Insulation is needed between the roof of an incubator chamber, which reaches 180 °C and has fittings up to z 842, and the case's top panel, whose underside is at z 904 and which people may touch, so it must stay below 60 °C (mm from centreline, front face and bench). In front, a frame's 1.5 mm flange runs under the panel back to y 30, and screw tips reach back to y 10; the panel's side screws reach in to x ±304. Upright slabs at the sides end at z 854 and a rear slab begins at y 535, and no gap should open at either; the piece bears only its own weight, and 2,000 a year are required.

Melamine foam stands 200 °C and can be sawn, so no mould is needed. The section is the same from side to side: a slab is rebated once along its front and then cut to 600 mm lengths.

It is 50 mm thick, which brings it down onto the side slabs. At 0.05 W/m K the roof then loses 0.05 / 0.05 x 0.49 x 0.52 x 145 = 37 W. Spread over 0.4 m² of top panel at about 10 W/m² K, that warms the panel some 9 K above the room.

From front to back it measures 524 mm, from y 11, just behind the screw tips, to the rear slab. The rebate is 20 mm long and 2 mm deep. It takes in the frame's flange with 0.5 mm to spare, so the foam can lie flat against the panel. The 600 mm length stays 4 mm short of the screws on each side.

The part in CadQuery (millimetres):

```python
"""Top wool, drawn upside down: z = 0 is the face against the top panel, 904 above the bench, and z grows downward."""

import cadquery as cq

T = 1
T_PLATE = 2
WIDTH = 620
INSIDE = WIDTH - 2 * T
FRAME_DEEP = 30
WALL_Y = 585
WOOL, WOOL_Y = 50, 11  # the wool is tucked into the front frame
WOOL_L = WALL_Y - WOOL - WOOL_Y
WOOL_SECTION = [(WOOL_Y, T_PLATE), (FRAME_DEEP + 1, T_PLATE), (FRAME_DEEP + 1, 0), (WOOL_Y + WOOL_L, 0), (WOOL_Y + WOOL_L, WOOL), (WOOL_Y, WOOL)]
length = INSIDE - 18

result = cq.Workplane("YZ").polyline(WOOL_SECTION).close().extrude(length / 2, both=True)
```
